Top shell of a bench spectrophotometer, 3,000 a year, often splashed. Datum: front left corner at bench level; x right, y back, z up.

- Wall below, outside at z 112: x 1.3 to 236.7 (336.7 behind), y 1.3 to 383.7; nose radius 92.7 about (256,146); inner tongue 1.1x2.5.
- Posts: (30,30), (208,30), (30,355), (308,355), tops z 120; 3.5 mm screws from below.
- Lift-out well: hangs at nose centre by 160 mm rim, z 135; neck 155.6, 4 mm key left.
- Lid: radius 87, cheeks x 226.6 and 310.4, 4 mm rod y 311, z 147; back face through y 320.5, z 143, leaning 23° forward; opens 95°, then takes 20 N at 255 mm.
- Screen: 146x208x14, centred on x 78, folds to 12°, lower edge y 53, z 153; two M3 friction hinges at ±36, the holes of their feet 7 and 15 mm to the left, 9.5 and 17.5 mm up from the lower edge.
- Reference cell: (286,255), loose cover; its 32.4x35.4 holder lifts out through the deck; drained cup below, mouth 40.6x43.6, rim z 128.5.
- Push switch: 12 mm snap-in with 21 mm button, left side, y 183, z 131.
- Magnet: 24x2x2 at (256,62.5).

So many seats in one visible shell call for injection moulding. PC-ABS is tough enough for the hinge loads. Walls are 3 mm with 1° of draft on the skirt, and the screw bosses have cored holes.

The well hangs on a kerb 1 mm above the deck, so a thin puddle stays outside. The reference cover lies in a pan 1.5 mm deep, which empties through a skirt reaching 2.5 mm below the cup's rim. In the screen's recess, a 2.5 mm kerb surrounds the cable hole.

The recess is 18 mm deep under the screen's face. That leaves 4 mm behind the screen for the hinges, and two rests carry it when folded. The hinge holes are slots, so the screen can be set square.

The lid's rod turns in 4.25 mm holes, backed by two 3 mm webs. The open lid leans on a rib 91 mm long, which the 20 N push bends to about 7 MPa.

The part in CadQuery (millimetres):

```python
"""Deck."""

from math import radians, sqrt, tan
import cadquery as cq

WALL, DRAFT, LAP, LIP = 3, 1, 2.5, 1.1
FRONT_W, REAR_W, DEPTH, CORNER_R = 238, 338, 385, 9
CENTRE = CX, CY = 256, 146
NOSE_R, MOUTH_R, RIM_R = 94, 78, 80
BASE_Z = 36
TOP_Z = 112
DECK_Z = 134
LEAN = (TOP_Z - BASE_Z) * tan(radians(DRAFT))
TOWERS, TOWER_Z = [(30, 30), (208, 30), (30, 355), (308, 355)], 120
CONSOLE_X, CONSOLE_Y, CONSOLE_NOSE, TIER_Y, TIER_Z = (8, 196), (7, 299), 208, 374, 141
SLOPE_ANGLE = 12
SLOPE = cq.Plane(cq.Location((0, CONSOLE_Y[0], 140), (1, 0, 0), SLOPE_ANGLE))
KEY = cq.Plane((8, 183, 131), (0, -1, 0), (-1, 0, 0))
KEY_D = 21
PILOT = {2.2: 1.8, 2.9: 2.4, 3.5: 2.9}
CLEAR = {2.2: 2.5, 2.9: 3.4, 3: 3.4, 3.5: 4.5}
LID_R = 87
LID_X = (205, 332)
LID_OPEN = 95
PIVOT_Y = 311
PIVOT_Z = 147
PIVOT_EYE = 4.25
BLOCK_X, BLOCK_Y, BLOCK_Z, APRON_H = (227, 310), (285, 321), 160, 2
HEEL_Y, HEEL_Z, HEEL_ANGLE = 320.5, 143, 23
CATCH, CATCH_SIZE = (CX, CY - 83.5), (24, 2, 2)
SCREEN_T = 14
TILT = 31.5
SCREEN = cq.Location((78, 48.5, 153), (1, 0, 0), TILT)
FOLDED = (
    SCREEN
    * cq.Location((0, -6, -13), (1, 0, 0), SLOPE_ANGLE - TILT)
    * cq.Location((0, 6, 13))
)
RECESS_X, RECESS_Y, RECESS_DEPTH, LEDGE_W, LEDGE_DEPTH = 152.5, (45.5, 258.5), 18, 5, 6.5
FLOOR = FOLDED * cq.Location((0, 0, -RECESS_DEPTH))
HINGES = (-36, 36)
LEAF_HOLES = [(7, 9.5), (15, 17.5)]
REFERENCE = (286, 255)
CHIMNEY_W = 35
CHIMNEY_L = 38
CUP_Z = 128.5
COVER_X, COVER_Y, SEAM_X = (223, 309), 277, 324
KERB_Z = DECK_Z + 1


def pull(sketch, root, tip, draft=0.6):
    """Extrudes a plan from the height root, narrowing to the height tip."""
    solid = cq.Workplane("XY").placeSketch(sketch).extrude(abs(tip - root), taper=draft)
    if tip < root:
        solid = solid.mirror("XY")
    return solid.translate((0, 0, root))


def peg(points, d, root, tip, draft=0.6):
    """Round bosses or cored holes, d across at the root and narrowing to the tip."""
    return pull(cq.Sketch().push(points).circle(d / 2), root, tip, draft)


def outline(points, r=0):
    sketch = cq.Sketch().face(cq.Wire.makePolygon([cq.Vector(*p) for p in points], close=True))
    return sketch.vertices().fillet(r).reset() if r else sketch


def rect(x0, x1, y0, y1, r=0):
    return outline([(x0, y0), (x1, y0), (x1, y1), (x0, y1)], r)


def slab(plane, offset, thickness):
    """A wide slab on one side of a plane, for trimming."""
    return cq.Workplane(plane).workplane(offset=offset).rect(1000, 1000).extrude(thickness)


def upright(sketch, low, high):
    """Extrudes a plan on the recess floor vertically, from low to high above the floor."""
    place = cq.Location((0, 0, low)) * FLOOR
    solids = [
        cq.Solid.extrudeLinear(face.moved(place), cq.Vector(0, 0, high - low)) for face in sketch
    ]
    return cq.Workplane(obj=cq.Compound.makeCompound(solids))


def plan(inset):
    """The housing seen from above: a box with a round nose at the right."""
    r = NOSE_R - inset
    front_x, rear_x, back = FRONT_W - inset, REAR_W - inset, DEPTH - inset
    wire = (
        cq.Workplane("XY")
        .moveTo(inset, inset)
        .lineTo(front_x, inset)
        .lineTo(front_x, CY - sqrt(r**2 - (CX - front_x) ** 2))
        .threePointArc((CX + r, CY), (rear_x, CY + sqrt(r**2 - (rear_x - CX) ** 2)))
        .lineTo(rear_x, back)
        .lineTo(inset, back)
        .close()
        .val()
    )
    return (
        cq.Sketch()
        .face(wire)
        .vertices(cq.selectors.BoxSelector((0, 40, -1), (400, 300, 1)))
        .fillet(3 + inset)
        .reset()
        .vertices("<Y or >Y")
        .fillet(CORNER_R - inset)
        .reset()
    )


def console_plan(inset):
    left, right, front, rear = CONSOLE_X[0] + inset, CONSOLE_X[1] - inset, CONSOLE_Y[0] + inset, CONSOLE_Y[1] - inset
    nose, r = CONSOLE_NOSE - inset, LID_R + 5 + inset
    wire = (
        cq.Workplane("XY")
        .moveTo(left, front)
        .lineTo(nose, front)
        .lineTo(nose, CY - sqrt(r**2 - (CX - nose) ** 2))
        .threePointArc((CX - r, CY), (right, CY + sqrt(r**2 - (CX - right) ** 2)))
        .lineTo(right, rear)
        .lineTo(left, rear)
        .close()
        .val()
    )
    sketch = cq.Sketch().face(wire)
    for corner, radius in (((left, front, 0), 36), ((nose, front, 0), 52), ((left, rear, 0), 34)):
        sketch = (
            sketch.reset()
            .vertices(cq.selectors.NearestToPointSelector(corner))
            .fillet(radius - inset)
        )
    return sketch.reset()


def deck_body(inset):
    """The deck as a solid: skirt, wedge console with the screen's recess, rear tier and hinge block."""
    left, right = CONSOLE_X[0] + inset, CONSOLE_X[1] - inset
    base = DECK_Z - inset
    console = pull(console_plan(inset), base, 210, draft=2).cut(slab(SLOPE, -inset, 200))
    if not inset:
        console = console.faces(cq.selectors.ParallelDirSelector(SLOPE.zDir)).edges().fillet(1.5)
    for end, depth in ((RECESS_Y[1], RECESS_DEPTH), (RECESS_Y[1] + LEDGE_W, LEDGE_DEPTH)):
        recess = pull(
            rect(-20, RECESS_X + 1 + inset, RECESS_Y[0] - 1 - inset, end + inset), 200, TOP_Z, draft=1
        ).cut(slab(cq.Plane(FOLDED), -depth - inset, -200))
        console = console.cut(recess)
    skirt = pull(plan(LEAN + inset), TOP_Z, base, draft=DRAFT).faces(">Z").edges().fillet(2.5 - inset / 2)
    tier = pull(rect(left + 1, right - 1, 250, TIER_Y - inset, 30 - inset), base, TIER_Z - inset, draft=2)
    apron = pull(
        rect(LID_X[0] - 2 + inset, LID_X[1] + 1 - inset, BLOCK_Y[0] - 1 + inset, 350 - inset, 2),
        base,
        base + APRON_H,
        draft=2,
    )
    hinge_block = (
        pull(
            rect(BLOCK_X[0] + inset, BLOCK_X[1] - inset, BLOCK_Y[0] + inset, BLOCK_Y[1] - inset),
            base,
            BLOCK_Z - inset,
        )
        .faces(">Z")
        .edges("|X")
        .chamfer(10 - inset / 2)
    )
    return skirt.union(console).union(tier).union(apron).union(hinge_block)


def hinge_holes(side):
    return [(x + side * dx, y) for x in HINGES for dx, y in LEAF_HOLES]


def cover_plan(inset):
    return (
        rect(COVER_X[0] + inset, COVER_X[1] - inset, CY, COVER_Y - inset, 2)
        .push([CENTRE])
        .circle(RIM_R + 1 + inset, mode="s")
        .reset()
    )


def chimney_plan(grow):
    """The deck's opening over the reference well."""
    x, y = CHIMNEY_W / 2 + grow, CHIMNEY_L / 2 + grow
    return rect(REFERENCE[0] - x, REFERENCE[0] + x, REFERENCE[1] - y, REFERENCE[1] + y, 3 + grow)


def catch_plan(grow):
    x, y = CATCH_SIZE[0] / 2 + grow, CATCH_SIZE[1] / 2 + grow
    return rect(CATCH[0] - x, CATCH[0] + x, CATCH[1] - y, CATCH[1] + y)


# Where the back of the lid comes to rest when it is open
_, stop_y, stop_z = (
    cq.Location((0, PIVOT_Y, PIVOT_Z), (1, 0, 0), -LID_OPEN)
    * cq.Location((0, HEEL_Y - PIVOT_Y, HEEL_Z - PIVOT_Z), (1, 0, 0), HEEL_ANGLE - 90)
    * cq.Location((0, -32, 0))
).toTuple()[0]

# screw bosses and the webs that back the lid's pivots
inner = peg(TOWERS, 8.5, 150, TOWER_Z)
for x in (BLOCK_X[0] + 11, BLOCK_X[1] - 11):
    inner = inner.union(pull(rect(x - 1.5, x + 1.5, *BLOCK_Y), BLOCK_Z, PIVOT_Z - 7))
inner = inner.intersect(deck_body(WALL / 2))

collar = (
    cq.Workplane(KEY)
    .workplane(offset=-WALL)
    .circle(KEY_D / 2 + WALL)
    .extrude(12)
    .intersect(pull(plan(LEAN + 0.2), TOP_Z, BLOCK_Z, DRAFT))
)

deck = (
    deck_body(0)
    .cut(deck_body(WALL))
    .cut(pull(plan(LEAN + WALL - LIP - 0.2), TOP_Z, TOP_Z + LAP + 0.3, 0))
    .union(inner)
    .union(collar)
)
for tower, top in zip(TOWERS, (142, DECK_Z - 2, TIER_Z - 2, DECK_Z - 2)):
    deck = deck.cut(peg([tower], PILOT[3.5], TOWER_Z, top))
deck = (
    deck.cut(cq.Workplane(KEY).circle((KEY_D + 0.8) / 2).extrude(12))
    .cut(cq.Workplane(KEY).circle(12.2 / 2).extrude(-4))
    .cut(
        cq.Workplane("YZ", origin=(BLOCK_X[0], PIVOT_Y, PIVOT_Z))
        .circle(PIVOT_EYE / 2)
        .extrude(BLOCK_X[1] - BLOCK_X[0])
    )
    # the open lid leans on this rib
    .union(pull(rect(BLOCK_X[0] - 4, BLOCK_X[1] + 4, stop_y - 0.1, stop_y + 2.5), DECK_Z + APRON_H, stop_z))
)

# Sample mouth, with the kerb on which the well hangs and the notch for its key
deck = (
    deck.union(peg([CENTRE], 2 * RIM_R, DECK_Z, KERB_Z, draft=2))
    .cut(peg([CENTRE], 2 * MOUTH_R, KERB_Z, DECK_Z - WALL, 1))
    .cut(pull(rect(CX - MOUTH_R - 1, CX, CY - 2.2, CY + 2.2), KERB_Z, DECK_Z - WALL, 1))
)

# The reference cover's rebate is a pan that empties through a drip skirt into the reference well
deck = (
    deck.union(pull(cover_plan(-1.5), DECK_Z - WALL, DECK_Z - WALL - 1, draft=0))
    .union(pull(chimney_plan(1.6), DECK_Z - WALL, CUP_Z - 2.5, draft=1))
    .cut(pull(chimney_plan(0.1), CUP_Z - 2.5, DECK_Z, 1))
    .cut(pull(cover_plan(0), DECK_Z, DECK_Z - 1.5, 0))
    .cut(pull(rect(CONSOLE_X[1] + 1, SEAM_X, COVER_Y - 0.6, COVER_Y), DECK_Z, DECK_Z - 0.4, 0))
    .cut(pull(rect(SEAM_X - 0.6, SEAM_X, CY + 45, COVER_Y), DECK_Z, DECK_Z - 0.4, 0))
)

# Engraved arrow left of the mouth: the home mark for the cell carousel that turns in the well
mark_x = CX - LID_R
arrow = outline([(mark_x - 2, CY - 2.5), (mark_x + 2, CY), (mark_x - 2, CY + 2.5)])
deck = deck.cut(pull(arrow, DECK_Z, DECK_Z - 0.4, 0)).cut(pull(catch_plan(0.1), DECK_Z, DECK_Z - 2.1, 0))

# In the recess: two rests for the folded screen, the cable's way inside a kerb, and the hinge screws
rests = (
    cq.Workplane(cq.Plane(FLOOR))
    .pushPoints([(-15, 195), (15, 195)])
    .rect(3, 10)
    .extrude(RECESS_DEPTH - SCREEN_T, taper=14)
)
openings = rect(-9, 9, 2, 22, 4).push(hinge_holes(-1)).slot(5 - CLEAR[3], CLEAR[3], 90).reset()
deck = (
    deck.union(rests)
    .union(upright(rect(-11, 11, 0, 24, 6), 0, 2.5))
    .cut(upright(openings, -WALL - 1, WALL + 1))
)

result = deck
```
